Under a compressed air filter, fingers turn this part to let water out. It drives a small brass stem that rises 2.5 mm as the drain opens.

Datum: the shoulder on the stem, drain shut; distances downward unless stated.
- Stem: straight knurl, 4.6 mm diameter, from 0 to 4.8; then an M4 thread to 8.8. Water runs out of its end.
- An M4 nut, 7 mm across flats and 2 mm thick, holds this part on. It should be hidden from the side and reachable with a socket.
- The fixed housing above ends at 0.5 and has a 9.5 mm recess, whose floor is 2.5 above the datum. This part must stop on that floor when the drain is open, and touch nothing else.
- Wet fingers, light torque, -10 to 60 °C.
- 20,000 a year.

The opening stop fixes the top. A neck of 8.6 mm diameter starts level with the stem's shoulder, enters the 9.5 mm recess and meets its floor after 2.5 mm. The wide part begins 4 mm down, so when raised it still clears the housing by 1 mm.

The grip is 22.2 mm across and 6 mm high, with 40 fine flutes for wet fingers. I mould it in PA6, which is tough enough to be pushed over a knurl. The bore is 4.52 mm against the stem's 4.6, so the knurl bites and carries the torque while the nut keeps the knob from dropping off.

From below it is hollowed 4 mm deep and over 17 mm wide. That hides the nut and the stem's tip, lets a socket in, and leaves an even web and rim of about 2 mm, which mould without sinks. Flutes and hollow all run along the axis, so a plain two-part tool makes it.

CAD program (build123d, mm):

```python
"""Drain knob. Z runs upward from the grip's lower rim; the stem's shoulder, the brief's datum, is at z = KNOB_TOP."""

from math import radians, tan
from build123d import *

DRAFT = 0.6
SLOPE = tan(radians(DRAFT))
COCK_NECK_D = 4.6
KNOB_WEB = 2
KNOB_R, KNOB_H, KNOB_NECK_R, KNOB_TOP, FLUTES = 11.1, 6, 4.3, 10, 40
UP = (Align.CENTER, Align.CENTER, Align.MIN)


def section(*corners):
    """Half section in the XZ plane, from corners (r, z) or (r, z, fillet radius)."""
    with BuildSketch(Plane.XZ) as sketch:
        Polygon(*[corner[:2] for corner in corners], align=None)
        for r, z, radius in (corner for corner in corners if len(corner) == 3):
            fillet(sketch.vertices().sort_by_distance((r, z, 0))[0], radius)
    return sketch.sketch


bore, seat = COCK_NECK_D / 2 - 0.04, KNOB_H - KNOB_WEB
with BuildPart() as knob:
    revolve(section(
        (bore + 0.15, KNOB_TOP), (bore, KNOB_TOP - 0.6), (bore, seat), (KNOB_R - 2.3, seat, 0.6), (KNOB_R - 2.2, 0),
        (KNOB_R, 0), (KNOB_R - 0.1, KNOB_H, 0.8), (KNOB_NECK_R + 0.05, KNOB_H, 0.4), (KNOB_NECK_R, KNOB_TOP),
    ))
    with PolarLocations(KNOB_R + 0.2, FLUTES, 180 / FLUTES):
        Cone(0.5, 0.5 + KNOB_H * SLOPE, KNOB_H, align=UP, mode=Mode.SUBTRACT)

result = knob.part
```
